- Needed: 1,200 a year, for the frame of a small tracked robot's track module.
- The piece holds two 3.04 mm side plates parallel, with 34 mm between their inside faces, and lines them up.
- A round seat 1 mm deep can be bored in each plate to suit it.
- An M4 x 10 screw comes through each plate on the piece's axis. One has a countersunk head, which stands 0.44 mm through the seat's floor and is 4.9 mm across there.
- A wheel of 49.6 mm radius turns 58 mm from the piece's axis.
- Load: 550 N across one end, and 240 N along the axis either way.
- Outdoor use, with splashes.

Locating and clamping are kept apart: the ends fit the seats, and the screws only pull. With 1 mm in each plate the length is 36 mm. A diameter of 9.97 mm in a 10 mm seat leaves 0.03 mm of play and stays 3.4 mm off the wheel.

If one post takes the whole 550 N with both ends held, it bends with 550 x 17 = 9,350 N mm. That is 99 MPa at the tapped section, so 6061-T6 is strong enough. It is turned from bar in one pass, then faced and tapped at both ends.

The threads are 10 mm deep, for screws that reach in 8 mm. Each mouth is countersunk to 5.8 mm. Without that, the protruding screw head would seat on the post and not clamp the plate; now it stays 0.46 mm clear. Both ends are alike, so the post fits either way round.

The part in CadQuery (millimetres):

```python
"""Post."""

import cadquery as cq

M3 = 3
M4 = 4
TAP_DRILL = {M3: 2.5, M4: 3.3}
EDGE = 0.3
GAP = 34
POST_D, POST_THREAD, POST_DRILLED, POST_MOUTH = 10, 10, 13, 5.8  # the mouth clears a countersunk head that stands through the inner plate
SEAT_DEPTH, SEAT_PLAY = 1, 0.03  # the posts stand in bored seats, which line up the two plates
POST_L = GAP + 2 * SEAT_DEPTH
d = POST_D - SEAT_PLAY

post = cq.Workplane("XY").cylinder(POST_L, d / 2).edges("%CIRCLE").chamfer(EDGE)
for end in (">Z", "<Z"):
    post = (
        post.faces(end).workplane()
        .cskHole(M4, POST_MOUTH, 90, depth=POST_THREAD)
        .faces(end).workplane()
        .hole(TAP_DRILL[M4], POST_DRILLED)
    )

result = post
```
